- Turns a drone's camera from level to 90 degrees down, carries one side of it and limits its travel.
- Datum: tilt axis as x, camera looking toward -y, z up, camera level.
- Camera housing: ends at x = -4.2, with a key 5.4 mm across, 4.6 mm over its flats and 4.5 mm long, pointing to -x. The flats face up and down.
- The camera's front, a separate part glued to the housing, carries a round eye beside the lens: 7.2 mm across, centred at x = -8.4 and z = 0.3, with its back end at y = -5.6. It turns with the camera.
- Driving pinion: module 0.5, 36 teeth, 18 mm straight above the axis, x = -7.4 to -5. It turns one to one with the camera and gives up to 18 mN m.
- Fixed cheek: inner face at x = -14, with a 5.2 mm bearing bore.
- The cheek has an arc slot, 1.9 mm wide at 5.1 mm radius, for a stop. Its round ends are centred 53.5 degrees below and 43.5 degrees above the rearward level.
- The teeth must still mesh when the stop is reached.
- 100,000 a year.

Gear, bearing and stop share one axis, so one piece drawn along that axis can be all three. It is ABS, which glues to the housing; at 18 mN m on a 9 mm pitch radius the teeth carry only 2 N.

A full wheel is not needed for 90 degrees. Fourteen teeth of a 36-tooth circle cover the travel, 5 degrees more at each end, and a margin for the mesh. Leaving out the rest saves weight and makes room in front for the eye: a full wheel, 9.5 mm in radius, would run 3.9 mm into it.

The hub is 8.6 mm across and has a socket with two flats, 0.1 mm larger than the key. The flats take the torque and hold the teeth at their angle before the glue sets, but they also let the wheel on half a turn wrong. The teeth then stand where the eye belongs and keep the camera's front from seating, so the front must go on while the wheel can still be pulled off. At the other end a 5 mm trunnion runs in the cheek with 0.2 mm of play.

A 1.6 mm peg stands at 5.1 mm radius, 50 degrees below rearward level. It meets the slot's ends 5 degrees past each end of the camera's travel. A rib ties it to the hub, since a peg this thin would bend alone.

The part in build123d (millimetres):

```python
"""Tilt wheel."""

import functools
import math
from build123d import *

DRAFT = 1.0
RIB_DRAFT = 0.6
LENS_X = 4.8
CAMERA_WIDE = 18
CASE_WALL = 1.1
CHEEK_X = 14
TRUNNION, TRUNNION_BORE, TRUNNION_END = 5, 2.6, 16.2
KEY_D = 5.4
KEY_FLATS = 4.6
WHEEL_HUB = 8.6
MODULE, TEETH, BACKLASH, GEAR_X = 0.5, 36, 0.1, (-7.4, -5)  # both wheels
STOP_PEG = 1.6
STOP_RADIUS = 5.1
STOP_ANGLE = -50
SUB = Mode.SUBTRACT


def tan(degrees):
    return math.tan(math.radians(degrees))


def turned(point, degrees):
    c, s = math.cos(math.radians(degrees)), math.sin(math.radians(degrees))
    return (point[0] * c - point[1] * s, point[0] * s + point[1] * c)


def inset(points, by):
    """An anticlockwise outline moved inward."""
    out = []
    for before, here, after in zip(points[-1:] + points[:-1], points, points[1:] + points[:1]):
        a, b = (Vector(here) - Vector(before)).normalized(), (Vector(after) - Vector(here)).normalized()
        reach = by / (1 + a.dot(b))
        out.append((here[0] - (a.Y + b.Y) * reach, here[1] + (a.X + b.X) * reach))
    return out


def ring(points, z, curve=(0, 0)):
    """A closed outline at height z; the points of the range curve lie on one spline."""
    spots = [Vector(x, y, z(y) if callable(z) else z) for x, y in points]
    first, last = curve
    rest = spots[last:] + spots[:first + 1]
    edges = [Edge.make_spline(spots[first:last + 1])] if last else []
    return Wire(edges + [Edge.make_line(a, b) for a, b in zip(rest, rest[1:])])


def peg(x, y, z0, z1, d, draft=RIB_DRAFT):
    """A round boss or hole, d across at z0, that narrows toward z1."""
    high, foot = abs(z1 - z0), Plane((x, y, z0), z_dir=(0, 0, z1 - z0))
    return Solid.make_cone(d / 2, d / 2 - high * tan(draft), high, foot) if draft else Solid.make_cylinder(d / 2, high, foot)


def rib(corners, z0, z1, draft=RIB_DRAFT):
    """A rib or pocket with that outline at z0, which narrows toward z1."""
    return Solid.make_loft([ring(corners, z0), ring(inset(corners, abs(z1 - z0) * tan(draft)), z1)], ruled=True)


def bar(x0, x1, y0, y1, z0, z1, draft=RIB_DRAFT):
    (x0, x1), (y0, y1) = sorted((x0, x1)), sorted((y0, y1))
    return rib([(x0, y0), (x1, y0), (x1, y1), (x0, y1)], z0, z1, draft)


CASE_SIDE = LENS_X - CAMERA_WIDE / 2


def axle(x0, x1, d, y=0, z=0, draft=0):
    return peg(0, 0, x0, x1, d, draft).moved(Location((0, y, z), (0, 90, 0)))


def keyed(x0, x1, d, flats, draft=0):
    """A round seat along x with two flats."""
    return axle(x0, x1, d, draft=draft) & bar(-flats / 2, flats / 2, -d, d, x0, x1, draft).moved(Rot(0, 90, 0))


def gear_face(first, last, hub=None):
    """Involute teeth first to last about z; tooth 0 points along x."""
    pitch = MODULE * TEETH / 2
    base, tip, root = pitch * math.cos(math.radians(20)), pitch + MODULE, pitch - 1.25 * MODULE

    def half(r):
        pressure = math.acos(min(base / r, 1))
        return math.degrees((math.pi * MODULE / 2 - BACKLASH / 2) / (2 * pitch) + tan(20) - math.radians(20) - math.tan(pressure) + pressure)
    radii, step, edges = [root, pitch - 0.3, pitch + 0.1, tip], 360 / TEETH, []
    for k in range(first, last + 1):
        rise, fall = ([turned((r, 0), k * step + s * half(r)) for r in radii] for s in (-1, 1))
        edges += [Edge.make_spline([Vector(p) for p in rise]), Edge.make_line(rise[-1], fall[-1]), Edge.make_spline([Vector(p) for p in fall[::-1]])]
        if k < last or not hub:
            edges.append(Edge.make_line(fall[0], turned((root, 0), (k + 1) * step - half(root))))
    if hub:
        ends = [turned((root, 0), last * step + half(root)), turned((hub, 0), last * step + 30), turned((hub, 0), first * step - 30), turned((root, 0), first * step - half(root))]
        edges += [Edge.make_line(a, b) for a, b in zip(ends, ends[1:])]
    return Face(Wire(edges))


@functools.cache
def make_tilt_wheel():
    """A toothed sector whose hub is the camera's right trunnion."""
    with BuildPart() as wheel:
        extrude(Plane.YZ.offset(GEAR_X[0]) * gear_face(-2, 11, 3.5), amount=GEAR_X[1] - GEAR_X[0], dir=(1, 0, 0))
        add([axle(GEAR_X[0] + 0.5, CASE_SIDE, WHEEL_HUB), axle(GEAR_X[0] + 0.5, 0.2 - CHEEK_X, WHEEL_HUB - 0.2, draft=DRAFT), axle(0.3 - CHEEK_X, -TRUNNION_END, TRUNNION)])
        chamfer(wheel.faces().sort_by(Axis.X)[0].edges(), 0.3)
        root, hub, end = GEAR_X[1], 0.2 - CHEEK_X, -CHEEK_X - CASE_WALL
        stop = [peg(0, STOP_RADIUS, root, end, STOP_PEG + 2 * (root - end) * tan(RIB_DRAFT)), bar(-STOP_PEG / 2, STOP_PEG / 2, KEY_D / 2 + 0.6, STOP_RADIUS, root, hub)]
        add([s.moved(Rot(STOP_ANGLE, 0, 0) * Rot(0, 90, 0)) for s in stop])
        add([keyed(CASE_SIDE + 0.5, 1.5 - CHEEK_X, KEY_D + 0.1, KEY_FLATS + 0.1, RIB_DRAFT), axle(2 - CHEEK_X, -TRUNNION_END, TRUNNION_BORE)], mode=SUB)
    return wheel.part


result = make_tilt_wheel()
```
